Job: hold the far end of a clutch spring on a toy's drive shaft, and carry that end of the shaft in the gearbox cover. The spring's force must end in a clip on the shaft and must not load the cover.

Interfaces in mm, z along the shaft:
- Shaft: steel hexagon, 4.5 across flats, turning with the bush at 31 rpm. The clip's inner face is at z 30.55.
- Spring: 10.3 outside, 8.1 inside, seated at z 27 and reaching down to z 19. It pushes with 26 N, at times 31.
- Cover: acetal, bore 7.78 from z 28.35 to 30.3; the room before it is Ø13.3.
- Another bush on the shaft ends at z 21. It must not be able to wander toward this one by more than a few tenths.

Greased, indoors, 100,000 a year.

The force runs from the spring into a flange and straight through the bush to the clip. The flange is 11.4 mm across, wider than the spring, and ends at z 28.2, which is 0.15 mm short of the cover. So the spring doesn't load the cover. The cover carries the shaft's weight and side load and, once that gap has closed, any push along the shaft toward it.

Beyond the flange a 7.6 mm journal runs in the cover with 0.18 mm of play and ends on the clip. On the other side the body reaches down inside the spring to z 21.2. It keeps the coils centred, and it stops the other bush after 0.2 mm. That end tapers to 7.2 mm, so the spring slips on easily.

The hexagon bore is straight over 5.6 mm at the journal's end, where the shaft must run true. From there it has draft and a lead-in. At the hexagon's corners the journal keeps a wall of 1.2 mm.

It is injection moulded in PA6, to run against the acetal cover.

The model, in CadQuery:

```python
"""Spring bush. Seats and guides the clutch spring, stops the other bush on the shaft after 0.2 mm, and runs in the cover."""

import math
import cadquery as cq

PLAY = 0.1
WHEEL_Z = [(2.5, 5.0), (5.5, 8.0), (8.5, 11.5), (12.0, 17.0)]
END_PLAY = 0.3
SHAFT_FLATS = 4.5
SEAT_LENGTH = 5.6
CLIP_T = 0.6
JOURNAL_D = 7.6
SNUG = 0.04
GEAR_HUB = 1.0
RING_D = 11.4
RING_T = 1.0
SPRING_FITTED = 8.0
RING_Z = WHEEL_Z[3][1] + GEAR_HUB
SPRING_Z = RING_Z + RING_T
SEAT_Z, BUSH_TOP = SPRING_Z + SPRING_FITTED, SPRING_Z + 2
DOME_Z = SEAT_Z + 1.2 + END_PLAY / 2
CLIP_Z = (-2.7 - CLIP_T, DOME_Z + 2.2)


def level(z):
    return cq.Workplane("XY", origin=(0, 0, z))


def hexagon(flats):
    """The corners of a hexagon of that width over flats, the first on +X."""
    corner = flats / 2 / math.cos(math.radians(30))
    return [(corner * math.cos(math.radians(a)), corner * math.sin(math.radians(a))) for a in range(0, 360, 60)]


def turned(profile):
    """A solid about Z from its (radius, z) corners."""
    return cq.Workplane("XZ").polyline(profile).close().revolve(360, (0, 0), (0, 1))


def shaft_bore(low, high, play=SNUG, seat=SEAT_LENGTH):
    """A bore that takes the shaft: a straight seat at the top, and draft from there down to a lead-in."""
    flats, foot = SHAFT_FLATS + play, high - seat
    mouth = flats + 2 * (foot - low) * math.tan(math.radians(0.5))
    straight = level(foot).polyline(hexagon(flats)).close().extrude(high - foot)
    drafted = level(low).polyline(hexagon(mouth)).close().extrude(foot - low, taper=0.5)
    lead_in = level(low).circle((flats + 1.3) / 2).extrude(1.2, taper=45)
    return straight.union(drafted).union(lead_in)


r, low, flange, high = JOURNAL_D / 2, BUSH_TOP + 2 * PLAY, DOME_Z - END_PLAY / 2, CLIP_Z[1]
bush = turned([
    (0, low), (r - 0.2, low), (r, SEAT_Z), (RING_D / 2, SEAT_Z), (RING_D / 2 - 0.05, flange),
    (r, flange), (r, high - 0.3), (r - 0.3, high), (0, high),
]).cut(shaft_bore(low, high))

result = bush
```
